- Back wall of a generator's breaker box, 480 V and 188 A. It stands inside the set's enclosure, in damp air.
- Datum: the box's middle, the top of its supports, and the wall's rear face. Plus is toward the engine.
- Steel end walls: inner faces 872 mm apart, rear edges up to 934 high.
- Plastic hood: underside 948 high, 898 wide there between its side walls, corners rounded by 26 mm. Four M5 screws come down 16 mm in front of the rear face, at ±125 and ±375.
- Rubber boot with all four power leads: at +137, 715 high; its groove is 110 mm across and 2 mm wide.
- Neutral bar's insulators: M8 at -105 and +65, 330 high.
- Earth bar: M8 at -105 and +65, M10 studs at -60, -20 and +20, all 130 high.
- A steel breaker bracket is welded on, +159 to +329, 478 to 618 high.
- Site cables enter from below.
- Make 1,000 a year.

The wall closes the box behind and carries boot, bars, breaker bracket and hood. It is one DC01 sheet, laser cut with all holes and bent once. After welding to the end walls it is powder coated, with the earth points masked.

The boot's groove sets the sheet at 2 mm. End walls and bracket, welded on, stiffen the large flat area.

At the top, a flange of 25 mm turns forward under the hood. Its four holes of 6.4 mm take pressed-in M5 nuts, because the hood's screws come from above and loose nuts would be hard to hold under it. The flange is 830 mm long and ends before the hood's round corners. Beside it the wall stops at 934 mm, 14 mm lower, for the same reason.

All four leads share one 110 mm hole. Their currents add up to zero there. With a hole for each lead, 188 A would warm the steel round it.

The lower edge stays 15 mm above the supports.

The part in build123d (millimetres):

```python
"""Breaker box wrap.

X runs from the box's middle toward the engine, Z up from the top of its supports, Y from the box's front to its back.
The wall's rear face is y = 163.
"""

from dataclasses import dataclass
from build123d import *

LEFT, RIGHT = -1, 1
SKID_H = 175
CROSS_H = 170
WIDTH = 1016
HALF = WIDTH / 2
T, R = 2, 2  # sheet and inside bend radius
TERMINAL_BOX_Y = 810
BOX_BACK, BOX_Y, BOX_L = 285, 673, 876
BOX_DEPTH, CONTROL_DEPTH = 163, 145  # of this box, and of the set's control box
DEPTH = {RIGHT: BOX_DEPTH, LEFT: CONTROL_DEPTH}
HOOD = [(126, 952), (70, 902), (1, 728), (0, 678)]  # its creases from the top down, then its rim
HOOD_WALL = 4
COVER_Z = (15, 720)
HOOD_FLANGE, BOX_SHOULDER = (415, 25), 934  # half length and width of the flange under the hood; height of the walls beside it
BUS_BAR = (210, 5, 30)
BOOT_Z, BOOT_D = 885, 110
X, Y, Z = Vector(1, 0, 0), Vector(0, 1, 0), Vector(0, 0, 1)
WAY = {"x": X, "y": Y, "z": Z}
CUT = Mode.SUBTRACT


def row_of(count, pitch, middle=0):
    return [middle + pitch * (k - (count - 1) / 2) for k in range(count)]


def spot(at, *point):
    """A point of the frame at, in the product's frame."""
    return (at * Pos(*point)).position


def heading(at, way):
    return spot(at, *way) - at.position


def facing(point, way):
    return Plane(origin=point, z_dir=way).location


def outline(points):
    """Sketch of a closed outline; a third number rounds that corner."""
    with BuildSketch() as sketch:
        Polygon(*[p[:2] for p in points], align=None)
        for p in points:
            if len(p) > 2 and p[2]:
                fillet(sketch.vertices().sort_by_distance((*p[:2], 0))[0], p[2])
    return sketch.sketch


def prism(axis, start, end, section, mode=Mode.ADD, at=(Location(),)):
    """Extrudes a section, or a pattern of it, along an axis. Its coordinates are y, z for x; x, z for y; x, y for z."""
    plane = {"x": Plane.YZ.offset(start), "y": Plane.XZ.offset(-start), "z": Plane.XY.offset(start)}[axis]
    sketch = outline(section) if isinstance(section, list) else section
    places = [place if isinstance(place, Location) else Pos(*place) for place in at]
    extrude([plane.location * place * face for place in places for face in sketch.faces()], amount=end - start, dir=WAY[axis], mode=mode)


def block(x0, x1, y0, y1, z0, z1, mode=Mode.ADD):
    with Locations(((x0 + x1) / 2, (y0 + y1) / 2, (z0 + z1) / 2)):
        Box(abs(x1 - x0), abs(y1 - y0), abs(z1 - z0), mode=mode)


def disc(d, bore=0):
    with BuildSketch() as sketch:
        Circle(d / 2)
        if bore:
            Circle(bore / 2, mode=CUT)
    return sketch.sketch


def holes(axis, start, end, d, at=((0, 0),)):
    prism(axis, start, end, disc(d), CUT, at)


def turned(profile, origin=(0, 0, 0), way=Z, mode=Mode.ADD):
    """Revolves a profile of (radius, length) about an axis."""
    revolve(facing(origin, way) * (Plane.XZ * outline(profile)), Axis(origin, way), mode=mode)


def folded(path, t=T, r=R):
    """Section of a bent sheet. The path follows one face, the metal lies to its left; a third number is that bend's inside radius."""
    ways = [(Vector(*b[:2]) - Vector(*a[:2])).normalized() for a, b in zip(path, path[1:])]
    near, far = [], []
    for p, before, after in zip(path, ways[:1] + ways, ways + ways[-1:]):
        shift = Z.cross(before + after) * (t / (1 + before.dot(after)))
        inside, turn = p[2] if len(p) > 2 else r, before.cross(after).Z
        radii = (0, 0) if abs(turn) < 1e-6 else (inside + t, inside) if turn > 0 else (inside, inside + t)
        near.append((p[0], p[1], radii[0]))
        far.append((p[0] + shift.X, p[1] + shift.Y, radii[1]))
    return near + far[::-1]


def wall(side, y, z=SKID_H, x=HALF):
    return Pos(side * x, y, z) * Rot(0, 0, 90 * side)


def box_at(side):
    return wall(side, BOX_Y, CROSS_H, BOX_BACK + DEPTH[side])


NEUTRAL_AT, EARTH_AT = box_at(RIGHT) * Pos(-20, BOX_DEPTH - T - 40, 330), box_at(RIGHT) * Pos(-20, BOX_DEPTH - T, 130)
CLEARANCE = {3: 3.4, 4: 4.5, 5: 5.5, 6: 6.6, 8: 9, 10: 11, 12: 13.5}
RIVET_PLAY = 0.3  # as cut; the powder coat takes half of it
CLINCH = {4: (5.4, 7.9, 2), 5: (6.4, 8.7, 2), 6: (8.7, 11, 4)}  # shank, body, height


@dataclass
class Fix:
    """A pattern of like screws or rivets, given in the frame at: the points under their heads, the way the heads face,
    the thickness that they clamp, and the depth of the thread, or of the sheet that carries their clinch nuts."""
    screw: str
    at: Location
    points: list
    way: Vector
    grip: float
    into: float = 0
    nut: str = ""

    def __post_init__(self):
        self.d, self.length = map(int, self.screw.split()[-1].lstrip("M").split("x"))
        self.places = [self.at * facing(p, self.way) for p in self.points]
        self.out = heading(self.at, self.way)


def drill(at, *fixes):
    """The holes of these fastenings, in a piece that stands at at."""
    bores = []
    for fix in fixes:
        steps = [(fix.d + RIVET_PLAY if "Rivet" in fix.screw else CLEARANCE[fix.d], 0, fix.grip)]
        if fix.into:
            steps.append((CLINCH[fix.d][0] if fix.nut == "Clinch nut" else fix.d, fix.grip, fix.grip + fix.into))
        with BuildPart() as bore:
            turned([(0, 0), *[(d / 2, -z) for d, *span in steps for z in span], (0, -fix.grip - fix.into)])
        bores += [at.inverse() * place * bore.solid() for place in fix.places]
    add(bores, mode=CUT)


HOOD_SCREWS = Fix("Pan screw M5x12", box_at(RIGHT), [(x, BOX_DEPTH - 16, HOOD[0][1]) for x in row_of(4, 250)], Z, HOOD_WALL, T, "Clinch nut")
INSULATOR_AT = [NEUTRAL_AT * Pos(x, 0, 0) for x in (-85, 85)]
INSULATOR_BOLTS = [Fix("Bolt M8x12", at, [(0, 40 + T, 0)], Y, T, 13) for at in INSULATOR_AT]
EARTH_BOLTS = Fix("Bolt M8x20", EARTH_AT, [(x, T, 0) for x in (-85, 85)], Y, T + 5, nut="Lock nut")
EARTH_STUD = Fix("Terminal stud M10x35", EARTH_AT, [(x, T, 0) for x in (40, 0, -40)], Y, T + BUS_BAR[1], nut="Brass nut")  # frame, skid, and the site's protective conductor

top, (half, flange) = HOOD[0][1] - HOOD_WALL, HOOD_FLANGE
with BuildPart() as p:
    prism("x", -half, half, folded([(BOX_DEPTH, COVER_Z[0]), (BOX_DEPTH, top), (BOX_DEPTH - flange, top)]))
    block(T - BOX_L / 2, BOX_L / 2 - T, BOX_DEPTH - T, BOX_DEPTH, COVER_Z[0], BOX_SHOULDER)
    holes("y", BOX_DEPTH - T, BOX_DEPTH, BOOT_D, [(TERMINAL_BOX_Y - BOX_Y, BOOT_Z - CROSS_H)])
    drill(box_at(RIGHT), EARTH_BOLTS, EARTH_STUD, HOOD_SCREWS, *INSULATOR_BOLTS)

result = p.part
```
